- Carries the rubber-tyred wheel that drives a camera dolly. Datum: motor-side face of the inner bearing, outward positive.
- Two 6000 ball bearings (10 x 26 x 8 mm) sit at 0 to 8 and 82 to 90 mm, pressed into aluminium plates that are level with their outer faces.
- The wheel has a 12 mm bore, and an M6 set screw at 59 mm. The rail pushes up on its tyre with 40 N at 30 mm.
- A coupling with a 10 mm bore covers -9 to -2 mm, with an M4 set screw at -5.5 mm. It brings up to 1.5 N m and can't take thrust. The shaft must not reach past -9 mm.
- Up to 67 rpm, indoors, no oiling.
- 300 a year.

Stress doesn't decide this one. Bending peaks at 27 N x 26 mm = 0.7 N m, or 4 MPa in a 12 mm shaft, and the full torque makes 9 MPa in the smallest groove. The bearings and the wheel's bore set the diameters.

Thrust must stay out of the coupling. So each bearing's inner ring sits between a shoulder, where the shaft steps up to 12 mm, and a circlip in a 9.6 mm groove. The journals are 10.01 mm for a light press; the coupling's end is 9.97 mm and the wheel's seat 11.97 mm, so both slide on.

Two flats, 1 mm deep, lie under the set screws. They stop the wheel from slipping, and keep the screws' burrs below the seats. The coupling's flat runs out at the shaft's end.

I turn it from 303 stainless, which cuts freely and needs no coating on fitted seats, and grind the four seats in line.

The part in CadQuery (millimetres):

```python
"""Drive shaft. Each inner ring sits between a shoulder and a circlip, so the coupler takes no thrust.

It is built from its coupling end: z = 0 lies at -8.5 mm from the brief's datum, and +z points outward.
Places along the axle, such as HUB_OUT and DRIVE_FRONT, are 970 mm more than from that datum.
"""

import cadquery as cq

LEAD_IN = 0.5
B6000 = (10, 26, 8, 15.1)
TYRE_W = 38
HUB_OUT = 982
HUB_LIP = 2
HUB_BOSS_L = 14
HUB_SCREW = TYRE_W + HUB_LIP + HUB_BOSS_L / 2
DRIVE_FRONT = 1060
CHEEK_T = 10
REAR_CHEEK = 975
SHAFT_D, SHAFT_FIT, SHAFT_END, SHAFT_FLAT, FLAT_L = 12, 0.03, 1063, 1, 8
SEAT_IN, SEAT_OUT = REAR_CHEEK - CHEEK_T / 2 + B6000[2], DRIVE_FRONT - B6000[2]
JOURNAL_D, STUB_D = 10.01, B6000[0] - SHAFT_FIT  # 10 k6 in the bearings, a slip fit in the coupler
CIRCLIP_GROOVE, CIRCLIP_SLOT = 9.6, 1.1  # DIN 471, 10 x 1
CIRCLIP_GROOVES = (DRIVE_FRONT, SEAT_IN - B6000[2] - CIRCLIP_SLOT)
COUPLER_L = 23
COUPLER_HUB = 7
COUPLER_OUT = 945
SHAFT_START = COUPLER_OUT + COUPLER_L - COUPLER_HUB + 0.5

SHAFT_STEPS = [(STUB_D, SHAFT_START, CIRCLIP_GROOVES[1]), (JOURNAL_D, CIRCLIP_GROOVES[1], SEAT_IN),
               (SHAFT_D - SHAFT_FIT, SEAT_IN, SEAT_OUT), (JOURNAL_D, SEAT_OUT, SHAFT_END)]
SHAFT_FLATS = [(1.5, B6000[0]), (HUB_OUT + HUB_SCREW - SHAFT_START, SHAFT_D)]  # the coupler's flat runs out at the end

shaft = cq.Workplane("XY")
for d, start, end in SHAFT_STEPS:
    shaft = shaft.union(cq.Workplane("XY", origin=(0, 0, start - SHAFT_START)).circle(d / 2).extrude(end - start))
shaft = shaft.faces("<Z or >Z").edges().chamfer(LEAD_IN)
for out in CIRCLIP_GROOVES:
    shaft = shaft.cut(
        cq.Workplane("XY", origin=(0, 0, out - SHAFT_START))
        .circle(SHAFT_D / 2)
        .circle(CIRCLIP_GROOVE / 2)
        .extrude(CIRCLIP_SLOT)
    )
for z, d in SHAFT_FLATS:
    shaft = shaft.cut(cq.Workplane("XY", origin=(d - SHAFT_FLAT, 0, z)).box(d, d, FLAT_L))

result = shaft
```
